Design the outer insulation for the upper half of a tubular furnace heater. It must also press the loose, formed fibre strips beneath it together.

- Datums: the heater's axis and front face; angles count from the top.
- The strips end at radius 137.2 mm. A steel casing is strapped tight round this part to an inside radius of 149.2 mm.
- End shoulders stand at 24 and 836 mm.
- The lower insulation meets it at +90°. At -90° runs a line of rivet tails, 4.6 mm across.
- Four upright leads, 23 mm wide, are in place first, at 69.5, 289.5, 570.5 and 790.5 mm. Ceramic spigots, 29.4 mm across and 12.4 mm along the axis, later reach down round them to 143 mm above the axis.
- Beside each spigot, rivet nuts 6.5 mm across sit at ±7.7°.
- Ceramic collars, 20 mm across, stand at 177, 430 and 683 mm.
- The casing may reach 250 °C; the heating wire inside runs at 1,250 °C.
- Volume: 300 a year.

Pressing on the strips calls for something springy that also stands the heat. I took needled ceramic fibre blanket, cut flat and wrapped over the top. Fibre board is too stiff to wrap or to spring back.

- **Thickness:** 19 mm free, squeezed to 12 mm by the casing. A stiff 12 mm layer would leave any thin strip loose.
- **Lead windows:** each is 13 mm long within ±6° for the spigot, then only 7 mm long out to ±9.2° for the rivet nuts. This stepped shape removes less insulation than one full rectangle. The blanket goes down over the standing leads through these windows.
- **Collar holes:** 20.5 mm, punched by the same die as the outline, leave 0.25 mm all round.
- **Seam edge:** it stops 1.4° short of -90°, about 3.6 mm at the casing. The rivet tails reach only 2.3 mm to each side, so they do not catch the fibre.
- **Length:** 812 mm fills the space between the end shoulders.

The part in OpenSCAD (millimetres):

```openscad
// Upper blanket. Cut out for the locks' spigots, their rivet nuts and the guides' collars.

$fn = 360;

SHELL_R = 150;
LENGTH = 860;
SHEET = 0.8;
SEAM = -90;
PITCH = 11;
END_TURNS = 20;  // turns of the heating wire in each end zone; they place the leads
CENTRE_TURNS = 27;
BACKING_T = 10;
BLANKET_T = 12;
RIVET_LANE = 1.4;  // degrees that each blanket stops short of the seam's rivet tails
FIBRE_PLAY = 0.25;
TAB_INSET = 8;
WINDOW = [30, 13];
RIVNUT_BULB = 6.5;
BLANKET_WINDOW = [[6, WINDOW[1]], [9.2, RIVNUT_BULB + 2 * FIBRE_PLAY]];  // half angle and length, for spigot and rivet nuts
PORT_TURNS = 23;
COLLAR_D = 20;
MIDDLE = LENGTH / 2;
INSIDE_R = SHELL_R - SHEET;
BLANKET_R = INSIDE_R - BLANKET_T;
BACKING_R = BLANKET_R - BACKING_T;
BLANKET_RADII = [BLANKET_R, INSIDE_R];
BLANKET_ARC = [SEAM + RIVET_LANE, -SEAM];
BLANKET_END_Y = 24;
TURNS = 2 * END_TURNS + CENTRE_TURNS;
COIL_Y = MIDDLE - TURNS * PITCH / 2;
TAP_Y = COIL_Y + END_TURNS * PITCH;
PORT_GAPS = [for (i = [-1, 0, 1]) TURNS / 2 + i * PORT_TURNS];  // in turns
TABS_Y = [COIL_Y + TAB_INSET, TAP_Y + TAB_INSET, LENGTH - TAP_Y - TAB_INSET, LENGTH - COIL_Y - TAB_INSET];
PORTS_Y = [for (gap = PORT_GAPS) COIL_Y + gap * PITCH];

// Part of a tube along y; arc is in degrees from +z towards +x
module sector(radii, arc, length, middle = MIDDLE) {
    translate([0, middle, 0])
        rotate([90, 0, 0])
            rotate([0, 0, 90 - arc[1]])
                rotate_extrude(angle = arc[1] - arc[0])
                    translate([radii[0], -length / 2])
                        square([radii[1] - radii[0], length]);
}

module blanket() {
    difference() {
        sector(BLANKET_RADII, BLANKET_ARC, LENGTH - 2 * BLANKET_END_Y);
        for (y = TABS_Y, window = BLANKET_WINDOW)
            sector([BACKING_R, SHELL_R], [-window[0], window[0]], window[1], y);
        for (y = PORTS_Y)
            translate([0, y, SHELL_R - 2 * BLANKET_T])
                cylinder(h = 2 * BLANKET_T, r = COLLAR_D / 2 + FIBRE_PLAY);
    }
}

blanket();
```
